In a drone's outrunner motor, this rotating part carries the magnets and closes their magnetic circuit. Measure down from the flat shoulder of the aluminium bell above it: the bell's locating spigot is 85.95 mm in diameter and 2.5 mm long. The magnet set, 42 poles on an 85.9 mm outside diameter, is bonded in from 2.5 to 22.5 mm. The stationary motor base begins at 24.5 mm and must not be touched. The motor turns at up to 4,200 rpm and transmits 4.6 N m at peak. Rain and crop spray reach it. With eight motors on each craft, 960 are needed a year.

The magnetic circuit needs a ferrous part, so this is mild steel S235, turned from seamless tube. Bore and outside are cut in one chucking to keep the rotor's imbalance small.

An 86 mm bore leaves a thin glue gap on both spigot and magnets. The outside is 89.5 mm, a wall of 1.75 mm. Each pole is 6.4 mm wide and sends half its flux each way round; at an assumed 0.8 T, the wall carries 0.8 x 3.2 / 1.75, about 1.5 T, short of saturation. Spinning loads the steel with only a few MPa.

The ring is 23.5 mm long. It covers the magnets with 1 mm to spare and stops 1 mm above the base. Chamfers of 0.3 mm on the bore lead the spigot and magnets in. Zinc all over and paint outside keep off rust.

The model, in CadQuery:

```python
"""Flux ring. z = 0 is the motor's mounting face; the bell's shoulder is at z = 34, the ring's top."""

import cadquery as cq

MOTOR_D = 89.5
RING_FOOT, RING_TOP, RING_BORE, RING_CHAMFER = 10.5, 34, 86, 0.3

result = (
    cq.Workplane("XY", origin=(0, 0, RING_FOOT))
    .circle(MOTOR_D / 2)
    .circle(RING_BORE / 2)
    .extrude(RING_TOP - RING_FOOT)
    .edges("%CIRCLE")
    .edges(cq.selectors.RadiusNthSelector(0))
    .chamfer(RING_CHAMFER)
)
```
